Fourteen pneumatic units of a manipulator, about 4.4 kg together, are to be fitted and piped on the bench and then placed in their cabinet as one piece, on this part. The cabinet is 377 x 497 mm inside; from its middle, four M8 bolts come through at 150 mm to either side, two of them 230 mm up and two 220 mm down, with spacers 6 mm high behind the part, and a 10 mm air tube enters 160 mm above the middle. Near the cabinet's mouth the door's catch stands 17 mm in from the right wall, at mid-height, and rubber grommets stand 2 mm in from the top and the floor. Each unit stands on two feet, 4 mm thick and drilled for M4x10 screws at centres of 62 to 148 mm; the largest is a tank of 96 x 270 mm, the head it rides on swings and stops all day, and 60 sets a year are built.

Once the plate is in the cabinet nobody can hold a nut behind it, so the units screw into threads in the plate itself. That sets the thickness. An M4x10 screw reaches 6 mm past a foot, and 5 mm of plate gives it seven turns. The tip stands out 1 mm at the back, inside the 6 mm left by the spacers.

In 6061 aluminium the plate weighs 2.2 kg. Steel of the same thickness would weigh 6.4 kg, more than all the valves. It also needs no paint, which would clog 28 small threads.

The plate is laser-cut to 340 x 484 mm with 6 mm corners, so in its place it has 18.5 mm free at the sides and 6.5 mm at top and bottom. On the way in it has less: 4.5 mm at the grommets and only 1.5 mm at the door's catch, so it is held toward the left until it is past the catch. Four 9 mm holes take the bolts. A 30 mm hole lets the air tube through with room to bend. The threads are tapped after cutting.

The model, in build123d:

```python
"""Back plate."""

from build123d import *

CLEAR = {4: 4.5, 5: 5.5, 6: 6.6, 8: 9, 10: 11, 12: 13.5, 20: 22}
GROMMET_HOLE = 20
AIR_OUT_Z = 1800
RAIL_HOLES = 300
RAIL_LOW = 1420
RAIL_TOP = 1870
CABINET_Z = 1640
CABINET_BOLTS = [(x, z - CABINET_Z) for x in (-RAIL_HOLES / 2, RAIL_HOLES / 2) for z in (RAIL_LOW, RAIL_TOP)]
CABINET_AIR_IN = (0, AIR_OUT_Z - CABINET_Z)
BACK_PLATE = (340, 484)
BACK_PLATE_T = 5
VALVE_EAR = 9
VALVES = {  # place, size and ports
    "service unit": ((100, 150), (96, 50, 52), ((-34, 0), (34, 0))),
    "tank": ((-104, -70), (96, 270, 116), ((0, 80), (0, -80))),
    "manifold": ((45, 40), (130, 24, 30), tuple((x, 0) for x in range(-55, 56, 22))),
    "empty regulator": ((10, -45), (56, 50, 50), ((-17, 14), (17, -14))),
    "load regulator": ((110, -45), (56, 50, 50), ((-17, 14), (17, -14))),
    "selector": ((60, -125), (84, 28, 34), ((-30, 0), (-10, 0), (10, 0), (30, 0))),
    "booster": ((5, -190), (60, 56, 56), ((-20, 16), (-20, -16), (20, 16), (20, -16))),
    "inlet throttle": ((-5, -91), (44, 20, 24), ((-13, 0), (13, 0))),
    "exhaust throttle": ((110, -91), (44, 20, 24), ((-13, 0), (13, 0))),
    "diaphragm": ((102, -192), (60, 60, 30), ((-18, 0), (0, 16), (18, 0))),
    "threshold": ((25, 100), (44, 32, 34), ((13, 0), (-13, 0))),
    "solenoid": ((-95, 100), (84, 28, 34), ((32, 0), (-32, 0), (-14, 0), (8, 0))),
    "lock valve": ((-100, 150), (84, 28, 34), ((-30, 0), (-10, 0), (10, 0), (30, 0))),
    "delay": ((-85, 195), (44, 32, 34), ((-13, 0), (13, 0)))}
WORLD = Location()
LOW = (Align.CENTER, Align.CENTER, Align.MIN)
CUT = Mode.SUBTRACT


def boss(d, z0, z1, at=((0, 0),), on=WORLD, mode=Mode.ADD):
    with Locations(*[on * Pos(x, y, z0) for x, y in at]):
        Cylinder(d / 2, z1 - z0, align=LOW, mode=mode)


def hole(d, z0, z1, at=((0, 0),), on=WORLD):
    boss(d, z0, z1, at, on, CUT)


VALVE_SCREWS = [(x + s * (size[0] / 2 + VALVE_EAR), y) for (x, y), size, _ in VALVES.values() for s in (-1, 1)]

with BuildPart() as part:
    with BuildSketch():
        RectangleRounded(*BACK_PLATE, 6)
    extrude(amount=BACK_PLATE_T)
    hole(CLEAR[8], 0, BACK_PLATE_T, CABINET_BOLTS)
    hole(GROMMET_HOLE + 10, 0, BACK_PLATE_T, [CABINET_AIR_IN])
    hole(4, 0, BACK_PLATE_T, VALVE_SCREWS)

result = part.part
```
